At both ends of a servo motor's rotor core we want a ring that keeps the sheets together and offers metal to drill away when the rotor is balanced. That makes 24,000 a year.

It is pressed onto the same ground shaft seat as the core, 20.04 mm h5, which runs 4 mm past the core at the front and 5 mm at the rear. The front ring also rests against a 23 mm shaft collar, and the core is pressed up to it. Magnets lie right beside it, at radii from 16.7 to 19.7 mm, and their field must not be short-circuited. The winding head round it leaves a clear radius of 21.4 mm. It turns at up to 6,000 rpm, and the rotor may run 100 °C warmer than the room. It must not slip or creep along the shaft.

Steel beside the magnets would carry their field from pole to pole, so the ring has to be non-magnetic. Brass is, it is heavy for its size, and it turns quickly from bar.

Brass grows more than the steel shaft, by 20 x 0.0000085 x 100 = 0.017 mm at the bore. With a 20 JS6 bore the ring starts 0.024 to 0.046 tight, so even the loosest one still grips when hot. An H7 bore could start at only 0.01 and come loose.

The outside is 34 mm, which leaves 4.4 to the winding head. At 4 mm thick the ring fits the seat at either end and weighs about 20 g. Its face is 7 mm wide, less the chamfers, enough for balancing holes. All four edges have 0.5 mm chamfers, which also lead the bore onto the shaft.

The part in CadQuery (millimetres):

```python
"""Balance ring."""

import cadquery as cq

CORE_BORE = 20
BALANCE_D, BALANCE_T, BALANCE_EDGE = 34, 4, 0.5

result = (
    cq.Workplane("XY")
    .circle(BALANCE_D / 2)
    .circle(CORE_BORE / 2)
    .extrude(BALANCE_T)
    .edges("%CIRCLE")
    .chamfer(BALANCE_EDGE)
)
```
